- Removable end of a combination lock's crossbar: the owner takes it off to change the code.
- Datum: centre of the face beside the dials; the housing extends to −x, z is up, the bow lies towards +y.
- It slides over a spindle head 18.8 mm across at the mouth, tapering 1° a side to x −26.8, then 45° to its end at x −29.5.
- A shackle leg, 9.53 mm round, crosses at x −18.95. Its tip is at y −7.6, and it is bare steel up to y 25.9.
- An M3 x 8 countersunk screw enters the spindle from below at x −5.45. Its tip must stay at least 3 mm from the axis, clear of a spring.
- Dials 25 mm across turn 0.1 mm from the face; the code needs a reading mark on top.
- Must stay within 15 mm of the axis, above and below.
- Rain, frost; 200,000 a year.

This is a zinc die casting, painted black. The bore is cast to size: it starts at 19 mm and follows the head's 1° taper, which also serves as draft, with 0.1 mm of room all round. The outer end is cast shut, so nobody can reach the spindle from there.

A 12 mm collar rises to y 25.5 and covers all but 0.4 mm of the bare leg. Its 10 mm socket leaves a 1 mm wall. When the lock is shut, the leg runs through both housing and spindle, so removing the screw does not release the housing.

The wall is too thin for a countersink, so a boss below reaches 11.6 mm from the axis. The 8 mm screw then ends 3.6 mm from the axis. A 2 mm drain opens at the leg's tip, and an index block on top marks the code. The socket and screw hole are finished in a jig.

The model, in CadQuery:

```python
"""Collar housing. Cast shut at its end disc; comes off to change the code. Origin: the middle of the face beside the dials."""

from math import radians, tan
import cadquery as cq

LEG_X = 30  # half the leg centres, and the radius of the bow
PACK_START = -11
DIAL_D = 23.5
DIAL_GAP = 0.1
COLLAR_HOUSING_D, COLLAR_HOUSING_L = 21, 28.5
BAND_D, BAND_W, RIM_W = 22.5, 4, 1.5
COLLAR_D, COLLAR_TOP = 12, 25.5
DISC_D, DISC_PROUD, DISC_EDGE = 18, 2.5, 0.6
BOSS_FOOT = 8
BOSS_TOP = 11.8
MARK_FOOT, MARK_DRAFT = 10, 10
INDEX_L, INDEX_W, INDEX_TOP = 5, 3.2, 12.4
PLINTH_L, PLINTH_W, PLINTH_TOP = 5.4, 4.8, 11.9
SOCKET_D = 10
HEAD_BORE, HEAD_ROOM, HEAD_CHAMFER = 19, 29.5, 2.5  # in the collar housing, for the spindle's head
DRAIN_D, DRAIN_Y = 2, -7.8  # underneath, at the tip of each leg
SCREW_L = 8
SINK_D = 6.3
SCREW_X, SCREW_HOLE, SCREW_BOSS_D, SCREW_BOSS_TOP = -16.5, 3.4, 9.5, 11.6  # underneath
FIT = 0.2
DRAFT = 1
EDGE = 0.3
SLOPE = tan(radians(DRAFT))
LEFT_MOUTH = PACK_START - DIAL_GAP / 2
HEAD_R = HEAD_BORE / 2 - (HEAD_ROOM - HEAD_CHAMFER) * SLOPE
HEAD_END = [(HEAD_CHAMFER - HEAD_ROOM, HEAD_R), (-HEAD_ROOM, HEAD_R - HEAD_CHAMFER), (-HEAD_ROOM - FIT, 0)]


def facing_bow(x, y):
    return cq.Workplane("ZX", origin=(x, y, 0))


def facing_down(x, depth):
    return cq.Workplane(cq.Plane(origin=(x, 0, -depth), xDir=(1, 0, 0), normal=(0, 0, -1)))


def drain(x):
    return (
        cq.Workplane("XY", origin=(x, DRAIN_Y, -BOSS_TOP))
        .circle(DRAIN_D / 2 + BOSS_FOOT * SLOPE)
        .extrude(BOSS_TOP, taper=2 * DRAFT)
    )


def head_room():
    """The blind, tapered bore of the collar housing."""
    return (
        cq.Workplane("XZ")
        .polyline([(0, 0), (0, HEAD_BORE / 2), *HEAD_END])
        .close()
        .revolve(360, (0, 0, 0), (1, 0, 0))
    )


machined = True

radius, socket_x, screw_x = COLLAR_HOUSING_D / 2, -LEG_X - LEFT_MOUTH, SCREW_X - LEFT_MOUTH
end = -COLLAR_HOUSING_L - DISC_PROUD
housing = (
    cq.Workplane("XY")
    .polyline([
        (0, 0), (end, 0), (end, DISC_PROUD * SLOPE - DISC_D / 2), (-COLLAR_HOUSING_L, -DISC_D / 2), (-COLLAR_HOUSING_L, -radius),
        (-BAND_W - EDGE, -radius), (-BAND_W, -BAND_D / 2), (-RIM_W, -DIAL_D / 2), (0, -DIAL_D / 2),
    ])
    .close()
    .revolve(360, (0, 0, 0), (1, 0, 0))
    .faces("<X").edges().fillet(DISC_EDGE)
    .edges("%CIRCLE")
    .filter(lambda e: e.Center().x < -COLLAR_HOUSING_L + EDGE and e.radius() > radius - EDGE)
    .fillet(DISC_EDGE)
)

collar = facing_bow(socket_x, 0).circle(COLLAR_D / 2).extrude(COLLAR_TOP).faces(">Y").edges().fillet(EDGE)
housing = housing.union(collar)

for length, width, top in (PLINTH_L, PLINTH_W, PLINTH_TOP), (INDEX_L, INDEX_W, INDEX_TOP):  # index block on its plinth
    housing = housing.union(
        cq.Workplane("XY", origin=(-length / 2, 0, MARK_FOOT))
        .rect(length, width)
        .extrude(top - MARK_FOOT, taper=MARK_DRAFT)
    )

# boss for the screw's head
boss = facing_down(screw_x, BOSS_FOOT).circle(SCREW_BOSS_D / 2).extrude(SCREW_BOSS_TOP - BOSS_FOOT, taper=MARK_DRAFT)
housing = housing.union(boss).cut(head_room()).cut(drain(socket_x))

if machined:
    housing = (
        housing
        .copyWorkplane(facing_bow(socket_x, COLLAR_TOP))
        .cskHole(SOCKET_D, SOCKET_D + 2 * EDGE, 90, COLLAR_TOP)
        .copyWorkplane(facing_down(screw_x, SCREW_BOSS_TOP))
        .cskHole(SCREW_HOLE, SINK_D, 90, SCREW_L)
    )

result = housing
```
